Release magnets of two kinds trip or close a breaker by striking a small paddle. One common pin is to pass the blow on. Zero lies 19 mm behind the fixed iron's outer face, which in one kind is the middle of the magnet's frame; the push goes toward plus.

- The moving iron's nose rests at -3 mm and travels 10 mm. Its bore is 15 mm deep: 3.98 mm for pressing in one kind, where a 3.8 mm hole goes on for 2 mm; 4.1 mm for adhesive in the other, where the first 7 mm are widened to 5.5 mm for the spring.
- The pin passes through a return spring of at least 4.2 mm bore and the fixed iron's 4.2 mm hole, whose outer face lies at 19 mm.
- At rest, the pin must hold the moving iron against that spring, up to 4 N, by bearing on the outer face.
- The paddle waits at 40 to 42 mm. The iron needs at least 3 mm of free run first. The paddle turns as it is pushed.
- Peak force 45 N.
- The pin crosses the magnet's working gap and must not carry its flux.
- 4,000 a year.

Austenitic stainless 303 settles the last demand: no magnet draws it, so the pin doesn't bridge the gap, and it machines freely. It is turned from bar and then ground to 4 mm, which fits the 4.1 mm bore with adhesive, and slides in the fixed iron.

It can't be pressed into a 3.98 mm bore. An interference of 0.02 mm grips with 200 MPa or more; over 15 mm, with a friction of 0.12, that takes 4.5 kN, or 560 MPa in the clip's groove, and even cold-drawn 303 yields at about 400 MPa. So the designer of that moving iron is asked to open its bore to 4.1 mm too; the pin suits that size as it is, and is bonded in both kinds. Over 15 mm, 45 N loads the bond with only 0.24 MPa; where the bore is widened for the spring, 8 mm are left, and bear 0.45 MPa. A jig must hold the pin upright while the adhesive sets: with 0.1 mm of play over 15 mm, it could lean 0.2 mm aside at the fixed iron's outer face, and over 8 mm, 0.4 mm, where the hole leaves it 0.1 mm.

It is 55 mm long. Its foot stands 15 mm deep in the bore, at -18 mm, so the tip rests at 37 mm: 3 mm or more short of the paddle. Where the 3.8 mm hole goes on, a gauge must set that depth, as the foot's chamfer would let it sink 0.2 mm further.

A groove begins at 19 mm, 3.2 mm in diameter and 0.65 mm wide. It takes a standard clip, which rests on the fixed iron's outer face and holds the moving iron back. The groove is also the weakest section, with 8 mm²; 45 N gives 6 MPa there. The turning paddle also drags the tip aside, with about 14 N; 18 mm from the groove, that adds some 80 MPa in bending. Even soft 303 bears 190 MPa.

The tip is rounded to 1.5 mm, as the paddle slides on it while turning. A 0.3 mm chamfer on the foot leads it into the bore.

The part in FreeCAD (millimetres):

```python
"""Push pin. A clip on it comes to rest on the core's end."""

import FreeCAD as App
import Part
from FreeCAD import Vector

E_CLIP = {4: (3.2, 7, 0.6), 6: (4, 9, 0.7), 8: (6, 12, 0.7), 10: (8, 16, 1), 12: (9, 18.5, 1.1)}  # by pin: groove, outside, thickness
COIL_STROKE = 10
YOKE_L = 38
YOKE_T = 3
CORE_L = 13
CONE_L = 4
PUSH_PIN_D = 4
PUSH_PIN_L = 55
PUSH_PIN_SEAT = 15  # bonded in a bore of 4.1
YOKE_IN = YOKE_L / 2 - YOKE_T
CORE_FACE = YOKE_IN - CORE_L
PLUNGER_NOSE = CORE_FACE - COIL_STROKE + CONE_L


def rims(piece, *spots):
    """The round edges, each given by its diameter and height."""
    return [e for e in piece.Edges if isinstance(e.Curve, Part.Circle)
            and any(abs(2 * e.Curve.Radius - d) + abs(e.Curve.Center.z - z) < 1e-3 for d, z in spots)]


start, (groove, _, t) = PLUNGER_NOSE - PUSH_PIN_SEAT, E_CLIP[PUSH_PIN_D]
pin = Part.makeCylinder(PUSH_PIN_D / 2, PUSH_PIN_L, Vector(0, 0, start))
pin = pin.makeFillet(1.5, rims(pin, (PUSH_PIN_D, start + PUSH_PIN_L)))
pin = pin.makeChamfer(0.3, rims(pin, (PUSH_PIN_D, start)))

groove_base = Vector(0, 0, YOKE_L / 2)
ring = Part.makeCylinder(PUSH_PIN_D, t + 0.05, groove_base).cut(Part.makeCylinder(groove / 2, t + 0.05, groove_base))

result = pin.cut(ring)
Part.show(result)
```
